- Top of a hanging control box, from which the whole box is carried.
- The box's back and sides are 3 mm sheet, 272 x 150 mm outside; a 4 mm panel closes the open front. It stands against the front edges of the box, and its upper edge is level with the box's top. The sheet has corners of 6 mm outside radius. Its upper edges end 3 mm below the box's full height.
- Above, in the middle, stands a round steel flange of 80 mm diameter on a tube with a 32.4 mm bore.
- A 12 mm cable comes down the tube into the box.
- Weight of the box with its controls: about 12 kg. The operator swings it by hand with 20 N.
- The box must come off the flange for repair, from inside.
- Chips and oil mist from above. One per machine, 20 a year.

The walls leave 3 mm, so the roof is a flat 3 mm plate that lies on their edges and is welded to them. It has their outline, 272 x 150 mm with 6 mm corners, so no edge stands out and the welded seam sheds oil. At the front, the joint between the roof's edge and the panel opens upward, and if it were dry, oil would run down it onto the controls. The roof can't reach over it, as the panel's upper edge is level with the roof's top. So the panel is bedded on a bead of oil-resistant sealant over the whole 272 mm. A ring of the same lies under the flange, outside the screws, as oil would otherwise creep to the cable's hole. The sealant is of a kind that stays soft, so that the panel and the flange still come off for repair. Whichever has been off gets fresh sealant.

The weight enters at the flange, which backs the thin plate over 80 mm. Four M6 screws on a 60 mm circle hold it from below. 12 kg is about 30 N a screw. The hand's 20 N at the box's foot, 405 mm down, adds up to 95 N on two of them, as the pairs stand 42.4 mm apart. An M6 screw carries thousands, so the pattern is chosen for room: it leaves 10.7 mm between each screw hole and the cable's hole.

That hole is 32 mm, just inside the tube's bore. The cable passes freely, and the roof covers the tube's end.

S235 welds to the walls and takes the same paint. The laser cuts outline and holes together, and there is nothing to fold.

The part in build123d (millimetres):

```python
"""Pendant roof. The panel at its front edge and the flange on its top are bedded on sealant."""

import math
from typing import NamedTuple
from build123d import *

PX = Vector(1, 0, 0)
UP = Vector(0, 0, 1)
PENDANT_SIZE = (272, 150, 405)


def length(span):
    return span[1] - span[0]


def at_angle(radius, angle, centre=(0, 0)):
    return (centre[0] + radius * math.cos(math.radians(angle)), centre[1] + radius * math.sin(math.radians(angle)))


def place(at, axis=UP, toward=None):
    """The place of a piece whose z lies along axis, and whose x points toward."""
    if toward is None:
        toward = PX if abs(axis.Z) > 0.9 else UP - axis * axis.Z
    return Plane(Vector(at), x_dir=toward, z_dir=axis).location


def at_z(axis, z):
    return Vector(*axis, z)


def round_z(d, axis, span):
    return Solid.make_cylinder(d / 2, abs(length(span)), Plane(at_z(axis, min(span))))


def outline(points):
    return Face(Wire.make_polygon(points))


def spun(profile):
    """A solid of revolution about z from (radius, z) points."""
    return Solid.revolve(outline([(r, 0, z) for r, z in profile]), 360, Axis.Z)


def turned(start, *steps, bore=0, edge=0):
    """Steps of (diameter, up to z) from z = start, with a chamfer on both ends."""
    profile, z = [], start
    for d, end in steps:
        profile += [(d / 2, z), (d / 2, end)]
        z = end
    if edge:
        first, last = profile[0][0], profile[-1][0]
        profile = [(first - edge, start), (first, start + edge), *profile[1:-1], (last, z - edge), (last - edge, z)]
    return spun([(bore / 2, start), *profile, (bore / 2, z)])


def cut(*solids):
    add(list(solids), mode=Mode.SUBTRACT)


CLEARANCE = {4: 4.5, 5: 5.5, 6: 6.6, 8: 9, 10: 11, 12: 13.5, 16: 17.5, 24: 26}
COUNTERBORE = {4: 8, 5: 10, 6: 11, 8: 15, 10: 18, 12: 20, 16: 26, 24: 40}


class Screws(NamedTuple):
    """A set of like screws: seats lie under the heads, way is where the shanks point, grip is what they clamp."""
    d: int
    long: int
    way: Vector
    seats: list
    grip: float
    sunk: float = 0
    button: bool = False
    headless: bool = False

    def holes(self, series=CLEARANCE):
        steps = [(COUNTERBORE[self.d], 0)] if self.sunk else []
        hole = turned(-self.sunk, *steps, (series[self.d], self.grip))
        return [place(seat, self.way) * hole for seat in self.seats]

    def taps(self):
        hole = round_z(self.d, (0, 0), (self.grip, self.long + self.d / 2))
        return [place(seat, self.way) * hole for seat in self.seats]

    def only(self, *indices):
        return self._replace(seats=[self.seats[k] for k in indices])

    def at(self, *places):
        """The same set on copies of its piece, which all face one way."""
        way = (places[0] * Pos(self.way)).position - places[0].position
        return self._replace(way=way, seats=[(p * Pos(Vector(seat))).position for p in places for seat in self.seats])


def ring(d, count, z, start=45):
    return [(*at_angle(d / 2, start + 360 * k / count), z) for k in range(count)]


GLAND_SCREWS = Screws(6, 12, UP, ring(60, 4, -3), 3, button=True)


def make_pendant_floor():
    with BuildPart() as plate:
        with BuildSketch():
            RectangleRounded(*PENDANT_SIZE[:2], 6)
        extrude(amount=-3)
    return plate.part


with BuildPart() as plate:
    add(make_pendant_floor())
    Hole(16)
    cut(*GLAND_SCREWS.holes())

result = plate.part
```
